This is the stub axle that joins a bevel gear inside a sealed crawler to a wheel outside it. All positions run outward from the gear's inner face.

- Bevel gear: 12 mm bore with a 4 mm keyway, from 0 to 10.7, followed by a 0.3 shim. The key is DIN 6885 B, 4 x 4 x 10.
- Two angular contact bearings with 12 mm bores: 11 to 27. Gear, shim and inner rings are to be clamped together from the inner end.
- Lip seal for a 15 mm track: 27.3 to 34.3.
- Wheel hub with a 9 mm square hole: 36 to 44, held by an M6 screw and a washer.

One wheel may take the drive's full 14 N m peak. The crawler's whole weight, 216 N, may rest on the tyre's edge at 83. Grit and sewage reach the seal. We build 900 a year, and a hirer must be able to change the wheel.

A grit-laden seal needs a hard track and sewage needs a stainless one, so I use 420: turned from tempered bar, induction hardened under the seal, then ground there and on the bearing seat.

The 15 mm collar from 27 to 36 does three jobs. It is the seal's track, the bearings' shoulder and the stop for the wheel hub. An M4 thread in the inner end pulls gear, shim and bearings against it. Both ends of the axle stop 0.3 short, so each washer bears on the gear or the hub and not on the axle.

The keyseat runs out at the inner end, where the washer keeps the key in. At 14 N m the key presses on the seat with 14,000 / 6 / (10 × 2.5) = 93 MPa.

The outer end is milled to a square of 8.92, which slides into the hub, and has an M6 thread. Bending is worst at its root, where the M6 hole weakens it: 216 × 47 = 10.2 N m, or about 130 MPa across the corners.

CAD program (FreeCAD, mm):

```python
"""Axle."""

import FreeCAD as App
import Part
from FreeCAD import Vector

UP = Vector(0, 0, 1)
DOWN = Vector(0, 0, -1)
PITCH = {2: 0.4, 2.5: 0.45, 3: 0.5, 4: 0.7, 5: 0.8, 6: 1, 8: 1.25}  # ISO 261 coarse
LEAD_IN = 0.4
SLIP = 0.04  # off a shaft or spigot that slides in
AXLE_D = 12
COLLAR_D = 15
SQUARE = 9
AXLE_X = 52
COLLAR_X = 79
SQUARE_X = 88
AXLE_END = 96
KEY_W, KEY_L, KEY_X, KEY_FLOOR = 4, 10, 57.5, 3.5  # DIN 6885 B


def turn(*rows):
    """Revolves rows of (diameter, z) about z; a third number chamfers that corner."""
    corners, points = [Vector(row[0] / 2, 0, row[1]) for row in rows], []
    for k, (row, here) in enumerate(zip(rows, corners)):
        if len(row) == 3:
            for other in (corners[k - 1], corners[(k + 1) % len(rows)]):
                points.append(here + (other - here).normalize() * row[2])
        else:
            points.append(here)
    half = Part.Face(Part.makePolygon(points + points[:1]))
    return half.revolve(Vector(0, 0, 0), UP, 360)


def tap(point, way, d, depth):
    """A blind thread over its tapping hole."""
    core, deep = d - PITCH[d], depth + 1.6 * PITCH[d]
    tool = turn((0, 0), (d, 0), (d, -depth), (core, -depth), (core, -deep), (0, -deep - 0.3 * core))
    tool.Placement = App.Placement(point, App.Rotation(UP, way))
    return tool


def flats(across, z0, z1):
    """Mills a square on a shaft."""
    side = across - 2 * SLIP
    waste = Part.makeCylinder(2 * across, z1 - z0, Vector(0, 0, z0))
    return waste.cut(Part.makeBox(side, side, z1 - z0 + 2, Vector(-side / 2, -side / 2, z0 - 1)))


def keyseat():
    """The keyseat runs out at the end, where the washer keeps the key in."""
    middle = KEY_X - AXLE_X - 0.4
    z0, z1 = middle - (KEY_L + 1) / 2, middle + (KEY_L + 1) / 2
    r = KEY_W / 2
    a, b = Vector(KEY_FLOOR, -r, z1), Vector(KEY_FLOOR, -r, z0)
    c, d = Vector(KEY_FLOOR, r, z0), Vector(KEY_FLOOR, r, z1)
    sides = Part.makePolygon([a, b, c, d])
    arc = Part.Arc(d, Vector(KEY_FLOOR, 0, z1 + r), a).toShape()
    return Part.Face(Part.Wire(sides.Edges + [arc])).extrude(Vector(KEY_W, 0, 0))


collar, square, end = COLLAR_X - AXLE_X, SQUARE_X - AXLE_X, AXLE_END - AXLE_X - 0.3
axle = turn((0, 0.3), (AXLE_D, 0.3, LEAD_IN), (AXLE_D, collar), (COLLAR_D, collar, 0.5), (COLLAR_D, square, 0.3), (AXLE_D, square), (AXLE_D, end, 0.5), (0, end))
axle = axle.cut(flats(SQUARE, square, end))
axle = axle.cut(keyseat())
axle = axle.cut(tap(Vector(0, 0, 0.3), DOWN, 4, 8))
axle = axle.cut(tap(Vector(0, 0, end), UP, 6, 12))

result = axle.removeSplitter()
Part.show(result)
```
